Please design the gripping pad for the middle fingertip of a robot hand. It touches whatever the hand holds, and it must also keep a light rod from rolling off the finger's end.

Measure y from the last hinge toward the fingertip, and z from that hinge toward the gripping side. The nylon fingertip offers a flat seat at z 2.2, 19 mm wide, from y 10.3 to the finger's end at y 21.5. Behind the seat the nylon surface is at z 3.2 on both sides of a slot, which is 8 mm wide in the middle and has its floor at z 1.9. The pad should continue that surface without a step. 

The pad presses with up to 6.4 N when the finger is straight, and with more in a curled grip. It takes knocks of 10 N. It works in dry laboratories, where hands leave some grease on it. Fifty a year are needed.

Grip and some grease point to nitrile rubber. The pad fills the seat, 19 x 11.2 mm, and is 1 mm thick, so it ends flush with the nylon on both sides of the slot; across the slot its rear edge is free. It is glued on by its whole flat back.

To stop a rod at the end, a lip runs across the full width. It is 1.5 mm thick at its root and stands 4.5 mm above the pad, to z 7.7. A lip can't be cut from sheet, so the pad is pressed and cured in a mould. The lip's four sides lean in by 1° so that it comes out; the edges of the flat part, only 1 mm high, are upright.

A rubber lip this thin bends under a firm push. It only guides light things; the full grip is meant for the flat part, which the nylon backs.

The part in build123d (millimetres):

```python
"""Middle tip pad."""

from collections import namedtuple
from build123d import *

PAD_T = 1
LIP_DRAFT = 1
Digit = namedtuple("Digit", "name root splay width thick lengths angles lip pin side")
THUMB_Z = 58.5
MIDDLE = Digit("Middle", (-6.5, 104.5, 25), 0, 19, 15.5, (48, 29.5, 21.5), (12, 16, 8), 4.5, (-9, 11), -1)
THUMB = Digit("Thumb", (-80, 44, THUMB_Z), 34.5, 20, 16, (43.5, 35.5, 25.5), (0, 12, 8), 4.8, (-10, 10), 1)
RELIEF, STEP, LIP_T = 3.2, 21, 1.2  # the flat face is at z RELIEF; on this tip the lip begins at y STEP - 1
NOTCH = 10.3


def brick(x0, x1, y0, y1, z0, z1, mode=Mode.ADD):
    with Locations(((x0 + x1) / 2, (y0 + y1) / 2, (z0 + z1) / 2)):
        Box(abs(x1 - x0), abs(y1 - y0), abs(z1 - z0), mode=mode)


def span(a0, a1, b0, b1, mode=Mode.ADD):
    with Locations(((a0 + a1) / 2, (b0 + b1) / 2)):
        Rectangle(a1 - a0, b1 - b0, mode=mode)


def step_start(digit, n):
    return min(STEP if n == 0 or digit is THUMB else STEP - 1, digit.lengths[n] - LIP_T)


digit = MIDDLE

end, step = digit.lengths[2], step_start(digit, 2)
with BuildPart() as part:
    brick(-digit.width / 2, digit.width / 2, NOTCH, end, RELIEF - PAD_T, RELIEF)
    if digit.lip:
        with BuildSketch(Plane.XY.offset(RELIEF)):
            span(-digit.width / 2, digit.width / 2, step, end)
        extrude(amount=digit.lip, taper=LIP_DRAFT)

result = part.part
```
